- Holds a hanging guide rod square under a gripper's deck. A sprung plate that keeps two jars apart slides on a pair of such rods.
- Datum: deck's underside, rod axis. The deck is 12 mm thick and can be tapped.
- Rod: 16 mm, ground, 298 mm long, its end against the deck, where a screw from above pulls it up.
- A spring of 26 mm outside diameter surrounds the rod and pushes up against this part with up to 75 N.
- At the end of the plate's stroke, a sleeve of 17 x 20 mm round the rod strikes the same face.
- Sideways: 10 N at the rod's foot as the arm accelerates.
- 120 a year.

A screw in the rod's end can pull it up but holds it square only over a 16 mm face. The holder adds a long bore: 34 mm, about twice the rod's diameter. Bored to 16.02 mm, it lets the foot stray by about 0.02 x 298 / 34 = 0.2 mm.

The sideways force gives only 10 N x 0.298 m = 3 N m, so aluminium is enough. I turn it from 6061-T6 bar, with bore and flange face square to each other. A flange of 46 x 8 mm lies against the deck, held by three M5 screws on a 36 mm circle. The screws go in from below and clear the body, so the holder is fitted before the rod and spring.

Below the flange the body is 26 mm across, the same as the spring. Its flat lower end is therefore both the spring's seat and the stop for the sleeve, and no separate washer is needed.

CAD program (CadQuery, mm):

```python
"""Rod holder."""

import cadquery as cq

CLEAR = {3: 3.4, 4: 4.5, 5: 5.5, 6: 6.6, 8: 9}
LEAD_IN = 0.5
ROD_FIT = 16.02
HOLDER_D, HOLDER_L, HOLDER_FLANGE, HOLDER_PCD = 26, 34, (46, 8), 36

holder = (
    cq.Workplane("XY")
    .circle(HOLDER_FLANGE[0] / 2)
    .extrude(-HOLDER_FLANGE[1])
    .edges("%CIRCLE")
    .chamfer(LEAD_IN)
    .faces("<Z")
    .workplane()
    .circle(HOLDER_D / 2)
    .extrude(HOLDER_L - HOLDER_FLANGE[1])
    .faces(">Z")
    .workplane()
    .hole(ROD_FIT)
    .faces("<Z")
    .edges()
    .chamfer(LEAD_IN)
    .faces(">Z")
    .workplane()
    .polarArray(HOLDER_PCD / 2, 90, 360, 3)
    .hole(CLEAR[5], HOLDER_FLANGE[1])
)

result = holder
```
